- Carries the fast input shaft of a robot's tool axis inside its wrist. Datum: the wrist centre; z runs out along the shaft.
- Wrist body: aluminium, 42 mm bore, seat face at z 70, six M4 threads on a 71 mm circle.
- Reducer: seats at z 78 on a 48 mm pilot that reaches back to z 73; 79 mm outside, its screws on the same 71 mm circle.
- Shaft: two 15 × 28 × 7 mm ball bearings with C3 clearance, starting at z 31 and z 54, inner rings clamped on a 16 mm spacer.
- A shaft seal, 26 mm outside and 4 mm wide, runs on the spacer. Gear grease on the inner side must not pass either inside or outside this part.
- 3,000 rpm; about 150 N at the gear.
- 600 a year.

The clamped inner rings fix the bearing distance, so the outer shoulders must match it: they stand at z 38 and 54, 16 mm apart and held to ±0.02 mm. A larger error could preload the bearings as the stack is tightened.

I turn the part from C45 bar. A steel sleeve keeps the bearing fit as the wrist warms, where a seat cut straight in aluminium would loosen. It also lets shaft, bearings and gear be assembled on the bench.

The sleeve is 41.96 mm across for the 42 mm bore. Its bearing seats are 0.02 mm under the outer rings. Between them a 26 mm seat holds the shaft seal, and an O-ring groove outside shuts the other grease path; 5.4 mm of wall stays under that groove.

The flange is 79 mm across and 8 mm thick, with the reducer's 48 mm pilot in its face. Six plain holes let the reducer's own screws hold both parts.

The model, in CadQuery:

```python
"""J6 bearing housing."""

import cadquery as cq

LEAD_IN = 0.5
PLAY = 0.04
TIGHT = 0.02                            # a bearing seat under its outer ring, on the diameter
CARTRIDGE_D = 42
CARTRIDGE_NOSE = 30
BEVEL_BEARINGS = (31, 54)
BEVEL_SEAL = (18, 26, 4)
CARTRIDGE_GROOVES = (36, 60)
J6_SEAT = 70
WAVE17_D, WAVE17_PILOT, WAVE17_SEAT, WAVE17_BACK = 79, 48, 78, 5
WAVE17_CASE_PCD, WAVE17_CASE_COUNT = 71, 6
GROOVE = (2.7, 1.6)
CLEAR_M4 = 4.5

BORE_6902, D_6902, W_6902 = 15, 28, 7
SEAT_R = (D_6902 - TIGHT) / 2
BEVEL_SHOULDERS = (BEVEL_BEARINGS[0] + W_6902, BEVEL_BEARINGS[1])
SEAL_FLOOR = BEVEL_BEARINGS[1] - BEVEL_SEAL[2] - 0.5     # the lip seal between the bearings runs on the spacer

land, (first, second) = D_6902 / 2 - 2, BEVEL_SHOULDERS
outer_r = CARTRIDGE_D / 2 - PLAY / 2
flange_r = WAVE17_D / 2
pilot_r = WAVE17_PILOT / 2
pilot_floor = WAVE17_SEAT - WAVE17_BACK - 0.5

# A sleeve with a bearing seat at each end, the seat of the lip seal, and the flange: (radius, height)
J6_HOUSING = [
    (SEAT_R + LEAD_IN, CARTRIDGE_NOSE),
    (outer_r - 1, CARTRIDGE_NOSE),
    (outer_r, CARTRIDGE_NOSE + 1),
    (outer_r, J6_SEAT),
    (flange_r - LEAD_IN, J6_SEAT),
    (flange_r, J6_SEAT + LEAD_IN),
    (flange_r, WAVE17_SEAT - LEAD_IN),
    (flange_r - LEAD_IN, WAVE17_SEAT),
    (pilot_r + LEAD_IN, WAVE17_SEAT),
    (pilot_r, WAVE17_SEAT - LEAD_IN),
    (pilot_r, pilot_floor),
    (SEAT_R + LEAD_IN, pilot_floor),
    (SEAT_R, pilot_floor - LEAD_IN),
    (SEAT_R, second),
    (BEVEL_SEAL[1] / 2, second),
    (BEVEL_SEAL[1] / 2, SEAL_FLOOR),
    (land, SEAL_FLOOR),
    (land, first),
    (SEAT_R, first),
    (SEAT_R, CARTRIDGE_NOSE + LEAD_IN),
]

ring_groove = (
    cq.Workplane("XY")
    .workplane(offset=CARTRIDGE_GROOVES[1])
    .circle(CARTRIDGE_D / 2)
    .circle(CARTRIDGE_D / 2 - GROOVE[1])
    .extrude(GROOVE[0])
)

part = (
    cq.Workplane("XZ")
    .polyline(J6_HOUSING)
    .close()
    .revolve(360, (0, 0, 0), (0, 1, 0))
    .cut(ring_groove)
)

# screws
part = (
    part.faces(">Z")
    .workplane(origin=(0, 0, 0))
    .polarArray(WAVE17_CASE_PCD / 2, 180 / WAVE17_CASE_COUNT, 360, WAVE17_CASE_COUNT)
    .hole(CLEAR_M4, WAVE17_SEAT - J6_SEAT)
)

result = part
```
